One part carries an encoder's read head, two limit switches and two stop buffers beside a tilt shaft. Heights run from the bearing carrier's face, 144 mm across; angles from x, with the stop lever at 90° when level. The carrier offers M4 threads at 67 mm radius, 240° and 300°, and 4 mm dowels at 66 mm, 252° and 288°. The read head sits 29 mm up at 270°, on M3 screws at x = ±9, y = -59. Switch plates sit 6 mm up, on M3 screws at (±18.5, -52.1) and (±14.9, -45.0). Buffers, 20 x 20 mm with M6 studs, meet the 12 mm wide lever at 196° and 344°, 66 mm out and 14.5 mm up, with 830 N. A bearing cap fills 83.5 mm; the encoder ring is 100 mm across. A read head shift of 0.001 mm costs 4 arcseconds. Sixty a year.

A blow of 830 N and a read head that may not move share this part, so I mill it in one piece from 6061 plate, in three levels: a 6 mm sole, two cheeks for the buffers and a pedestal 29 mm high.

The sole is part of a ring, 43 to 72 mm in radius. It clears the bearing cap and leaves the lever's sweep open. Each cheek is 12 mm thick and 18 wide. At its foot the blow gives 830 × 8.5 / 432 = 16 MPa, and its M6 thread goes right through.

Two dowels keep the blow from shifting the read head. One has a reamed hole, the other a slot that points at the first, so their spacing can't jam the part. The slot is 4.00 mm wide, the same push fit as the hole. The ring's edge lies 13 mm inside the dowels' line, so in a slot only 0.02 mm wider a blow could move the reading point by 0.02 × 13/41 = 0.006 mm, or 25 arcseconds. The worse blow loads the second dowel with 830 × 68/41 = 1.4 kN, which is 58 MPa on the sole. The two M4 screws only hold the part down.

The model, in CadQuery:

```python
"""Encoder mount. The shaft's axis is z, and the bearing carrier's face lies at z = 162 (ARM_OUT): heights count from there."""

import math
import cadquery as cq


def polar(radius, angle):
    return (radius * math.cos(math.radians(angle)), radius * math.sin(math.radians(angle)))


def bolt_circle(diameter, count, start=0):
    return [polar(diameter / 2, start + k * 360 / count) for k in range(count)]


PITCH = {2: 0.4, 3: 0.5, 4: 0.7, 5: 0.8, 6: 1}  # ISO metric coarse
CLEAR = {2: 2.4, 3: 3.4, 4: 4.5, 5: 5.5, 6: 6.6}  # ISO 273 medium
COUNTERBORE = {3: 6, 4: 7.5, 5: 9.5}
RUN_OUT = 2  # pitches of core hole under a blind thread
DOWEL = 4
STRIKE = 106
SCALE_D = 100
HEAD_GAP = 0.8
HEAD_DEEP = 16.5
HEAD_R = SCALE_D / 2 + HEAD_GAP + HEAD_DEEP / 2
HEAD_SCREWS = [(HEAD_R, -9), (HEAD_R, 9)]
SWITCH_ROLLER, SWITCH_PRESSED = 7.3, 14.35  # the pressed roller: midway between switching at 14.8 and the stop at 14, both 0.8 either way
BUFFER_D = 20
BUFFER_H = 20
BUFFER_THREAD = 6
ARM_OUT = 162
CUP_TAPS = bolt_circle(134, 6)
HUB_Z = 168
LEVER_T = 17
LEVER_W = 12
CAM_R = 36
EL_SCALE = 191
MOUNT_IN, MOUNT_OUT, BUFFER_R, ROLLER_ANGLE, PEDESTAL, CHEEK, CHEEK_BLEND = 43, 72, 66, 153, (12, 25), (12, 18), 7
BUFFER_Z = HUB_Z + LEVER_T / 2
MOUNT_SCREWS, MOUNT_SINK, CHEEK_TOP, PEDESTAL_TAP = CUP_TAPS[4:], 2.5, BUFFER_Z + BUFFER_D / 2, 7
MOUNT_DOWELS = [polar(66, 252), polar(66, 288)]  # they take the blows on the buffers
MOUNT_SLOT = 1  # the second dowel stands in a slot that points at the first, with the hole's push fit across it
SLIDE_SCREWS = [(14.5, -4.5), (14.5, 3.5)]
SEAT = LEVER_W / 2 + BUFFER_H

EL_HEAD_SCREWS = [(y, -x) for x, y in HEAD_SCREWS]
SLIDE_TAPS = [
    (
        cq.Location((0, 0, 0), (0, 0, 1), s * ROLLER_ANGLE)
        * cq.Location((s * (SWITCH_ROLLER - x), CAM_R + SWITCH_PRESSED - y, 0))
    ).toTuple()[0][:2]
    for s in (1, -1)
    for x, y in SLIDE_SCREWS
]


def at_strike(body, s):
    return body.rotate((0, 0, 0), (0, 0, 1), s * STRIKE)


def cheek(s, top):
    block = (
        cq.Workplane(origin=(0, 0, ARM_OUT))
        .center(-s * (SEAT + CHEEK[0] / 2), BUFFER_R + (BUFFER_D - CHEEK[1]) / 2)
        .rect(*CHEEK)
        .extrude(top - ARM_OUT)
    )
    return at_strike(block, s)


def mount_body():
    """Sole, buffer cheeks and read head pedestal of the encoder mount."""
    thick = HUB_Z - ARM_OUT
    base = cq.Workplane(origin=(0, 0, ARM_OUT))
    sole = base.circle(MOUNT_OUT).circle(MOUNT_IN).extrude(thick)
    for s in (1, -1):
        waste = (
            cq.Workplane(origin=(0, 0, ARM_OUT))
            .center(s * (100 - SEAT), 0)
            .rect(200, 400)
            .extrude(thick)
        )
        sole = sole.cut(at_strike(waste, s))
    for s in (1, -1):
        sole = sole.union(cheek(s, HUB_Z))
    sole = (
        sole.edges("|Z")
        .filter(lambda e: abs(math.hypot(e.Center().x, e.Center().y) - MOUNT_OUT) < 0.01 and e.Center().y < -50)
        .fillet(CHEEK_BLEND)
    )
    pedestal = (
        cq.Workplane(origin=(0, 0, ARM_OUT))
        .center(0, -(HEAD_R + 1))
        .rect(PEDESTAL[1], PEDESTAL[0])
        .extrude(EL_SCALE - ARM_OUT)
        .edges("|Z")
        .fillet(3)
    )
    return sole.union(cheek(1, CHEEK_TOP)).union(cheek(-1, CHEEK_TOP)).union(pedestal)


hub_face = cq.Workplane(origin=(0, 0, HUB_Z))
scale_face = cq.Workplane(origin=(0, 0, EL_SCALE))

mount = (
    mount_body()
    .copyWorkplane(hub_face)
    .pushPoints(MOUNT_SCREWS)
    .cboreHole(CLEAR[4], COUNTERBORE[4], MOUNT_SINK, HUB_Z - ARM_OUT)
    .copyWorkplane(hub_face)
    .pushPoints(MOUNT_DOWELS[:1])
    .hole(DOWEL, HUB_Z - ARM_OUT)
    .copyWorkplane(hub_face)
    .pushPoints(MOUNT_DOWELS[1:])
    .slot2D(MOUNT_SLOT + DOWEL, DOWEL)
    .cutBlind(-(HUB_Z - ARM_OUT))
    .copyWorkplane(scale_face)
    .pushPoints(EL_HEAD_SCREWS)
    .cboreHole(round(3 - PITCH[3], 1), 3, PEDESTAL_TAP, PEDESTAL_TAP + RUN_OUT * PITCH[3])
    .copyWorkplane(hub_face)
    .pushPoints(SLIDE_TAPS)
    .hole(3, HUB_Z - ARM_OUT)
)
for s in (1, -1):
    thread = (
        cq.Workplane("YZ", origin=(-s * SEAT, BUFFER_R, BUFFER_Z))
        .circle(BUFFER_THREAD / 2)
        .extrude(-s * CHEEK[0])
    )
    mount = mount.cut(at_strike(thread, s))

result = mount
```
